A rack battery rests on side support rails in a 19-inch cabinet. We need the ears that fix it to the posts; they only stop it sliding out and carry no weight.

Datum, in mm: x outward from the battery's side wall, y back from its front, z from mid-height. The body is 440 wide and 221.5 high, and the front must measure 482.6 over both ears. The posts' M6 holes lie at x 12.55, z ±73.05. Behind their front face the posts stand 5 from the wall.

The wall has M4 threads at y 24 and 52, z 0 and ±75, each nut 0.3 below the surface. Two groups of air slots in the wall, each 33 wide and 24 high, centred at y 38, z ±45.75, must stay open. One ear per side makes 6,000 a year.

With no weight to carry, a bent angle of DC01 steel will do, laser-cut and powder coated. One wing reaches 21.3 mm out in front of the post, with 10 x 7 mm slots that give the M6 screws sideways play. The other, 75 mm long, lies on the wall.

That leg takes 2 of the 5 mm beside the post. In the remaining 3 mm an M4 pan head, 3.1 mm high, would catch, so the six holes are countersunk.

The heads also decide the 2 mm thickness. At 2.2 mm deep they enter the wall by 0.2 mm and stop 0.1 mm before the nut. In 1.5 mm sheet they would land on the nut and leave the ear loose.

Two windows of 36 x 27 mm clear the air slots by 1.5 mm all round. Everything is symmetrical about mid-height, so one ear serves both sides when turned upside down.

The model, in FreeCAD:

```python
"""Ear. The right one, about the middle of the case's front edge; upside down it is the left one."""

import FreeCAD as App
import Part
from FreeCAD import Vector

SUNK_HEAD = {3: (5.6, 1.65), 4: (7.5, 2.2)}  # DIN 965
SINK = {d: d + 2 * high for d, (_, high) in SUNK_HEAD.items()}  # the countersink in which that head lies flush
WIDTH = 440
HEIGHT = 221.5
EAR_HOLE = 5.7
INLET_Z = 65
RACK_W, RACK_COLUMNS, RACK_ROWS = 482.6, 465.1, 146.1
RACK_SLOT = (10, 7)
EAR_T, EAR_R, EAR_LEG, EAR_CORNER = 2, 1.5, 75, 3
EAR_SCREW_YS, EAR_SCREW_PITCH = (24, 52), 75
EAR_SCREWS = [(y, HEIGHT / 2 + i * EAR_SCREW_PITCH) for y in EAR_SCREW_YS for i in (-1, 0, 1)]
BAY_SLOT_Y = 38
EAR_WINDOW = (36, 27, 2)
BAY_VENTS = [(BAY_SLOT_Y, z) for z in (INLET_Z, HEIGHT - INLET_Z)]


def edges_at(shape, point):
    """Edges whose middle is at the point."""
    return [e for e in shape.Edges if e.CenterOfMass.isEqual(point, 1e-5)]


def edges_through(shape):
    """Straight edges that run through the sheet's thickness."""
    return [e for e in shape.Edges if abs(e.Length - EAR_T) < 1e-5]


def slot(x, z):
    """Rack slot through the front, lying along X."""
    length, width = RACK_SLOT
    r = width / 2
    a = length / 2 - r
    outline = [
        Part.LineSegment(Vector(x - a, 0, z - r), Vector(x + a, 0, z - r)),
        Part.Arc(Vector(x + a, 0, z - r), Vector(x + a + r, 0, z), Vector(x + a, 0, z + r)),
        Part.LineSegment(Vector(x + a, 0, z + r), Vector(x - a, 0, z + r)),
        Part.Arc(Vector(x - a, 0, z + r), Vector(x - a - r, 0, z), Vector(x - a, 0, z - r)),
    ]
    wire = Part.Wire([s.toShape() for s in outline])
    return Part.Face(wire).extrude(Vector(0, EAR_T, 0))


reach = (RACK_W - WIDTH) / 2

# Bent sheet
ear = Part.makeBox(reach, EAR_LEG, HEIGHT, Vector(0, 0, -HEIGHT / 2))
ear = ear.cut(Part.makeBox(reach, EAR_LEG, HEIGHT, Vector(EAR_T, EAR_T, -HEIGHT / 2)))
ear = ear.makeFillet(EAR_R + EAR_T, edges_at(ear, Vector(0, 0, 0)))
ear = ear.makeFillet(EAR_R, edges_at(ear, Vector(EAR_T, EAR_T, 0)))
ear = ear.makeFillet(EAR_CORNER, edges_through(ear))

# Rack slots
for s in (-1, 1):
    ear = ear.cut(slot((RACK_COLUMNS - WIDTH) / 2, s * RACK_ROWS / 2))

# Windows
length, width, corner = EAR_WINDOW
for y, z in BAY_VENTS:
    window = Part.makeBox(EAR_T, length, width, Vector(0, y - length / 2, z - HEIGHT / 2 - width / 2))
    ear = ear.cut(window.makeFillet(corner, edges_through(window)))

# Countersunk screw holes
sink_r = SINK[4] / 2
for y, z in EAR_SCREWS:
    hole = Part.makeCylinder(EAR_HOLE / 2, EAR_T, Vector(0, y, z - HEIGHT / 2), Vector(1, 0, 0))
    # at 90 degrees the cone is as high as its radius
    sink = Part.makeCone(0, sink_r, sink_r, Vector(EAR_T - sink_r, y, z - HEIGHT / 2), Vector(1, 0, 0))
    ear = ear.cut(hole).cut(sink)

result = ear.removeSplitter()
Part.show(result)
```
